- Joins a vacuum hose to the inlet of an oil-free pump.
- Pump side: ISO 2861 KF25. Outside 40 mm, recess 26.2 mm wide and 2.5 mm deep for the centring ring, rim 3 mm thick, back sloping at 15° for the clamp.
- The closed clamp reaches 6 mm behind the sealing face.
- Hose side: soft PVC with a wire helix, 12.7 mm bore and 19 mm outside, held by a worm-drive clip 10 mm wide.
- Full vacuum inside; oxygen, argon and water vapour pass through.
- Users fit and remove the hose by hand.
- One goes with each pump: 4,000 a year.

Both ends are round and share an axis, and the flange face must seal, so the adapter is turned from stainless steel 304 bar. One piece has no weld to leak or to trap dirt in oxygen.

The flange follows KF25 throughout. Its 15° back runs straight down to the stub, which leaves no groove behind the clamp.

The stub is 12.7 mm thick, the bore of the hose, and smooth: soft PVC seals on a plain surface under the clip, and still pulls off by hand. The whole piece is 33 mm long, which leaves about 26 mm of straight stub, room for the 10 mm clip well clear of the clamp. A 0.5 mm chamfer starts the hose.

The bore is 10 mm. That leaves a wall of 1.35 mm to stand the clip's squeeze, at the price of a passage somewhat narrower than the hose. Other edges are broken by 0.3 mm, because hands meet them.

The model, in FreeCAD:

```python
"""Hose adapter."""

from math import radians, tan
import FreeCAD as App
import Part
from FreeCAD import Vector

BREAK = 0.3
KF_D, KF_RECESS, KF_DEEP, KF_RIM, KF_TAPER = 40, 26.2, 2.5, 3, 15
HOSE_BORE = 12.7
ADAPTER_H = 33
ADAPTER_BORE = 10


def turned(*profile):
    points = [Vector(x, 0, z) for x, z in profile]
    face = Part.Face(Part.makePolygon(points + points[:1]))
    return face.revolve(Vector(0, 0, 0), Vector(0, 0, 1), 360)


def kf_flange(face, tube, bore):
    """The profile of a KF25 flange, from its tube over the rim to its bore."""
    back, floor, rim, recess = face - KF_RIM, face - KF_DEEP, KF_D / 2, KF_RECESS / 2
    taper = [(r, back - (rim - r) * tan(radians(KF_TAPER))) for r in (tube / 2, rim - BREAK)]
    return [*taper, (rim, taper[1][1] + BREAK), (rim, face - BREAK), (rim - BREAK, face),
            (recess + BREAK, face), (recess, face - BREAK), (recess, floor), (bore / 2 + BREAK, floor), (bore / 2, floor - BREAK)]


r, bore = HOSE_BORE / 2, ADAPTER_BORE / 2

result = turned((bore, BREAK - ADAPTER_H), (bore + BREAK, -ADAPTER_H), (r - 0.5, -ADAPTER_H), (r, 0.5 - ADAPTER_H), *kf_flange(0, HOSE_BORE, ADAPTER_BORE))
Part.show(result)
```
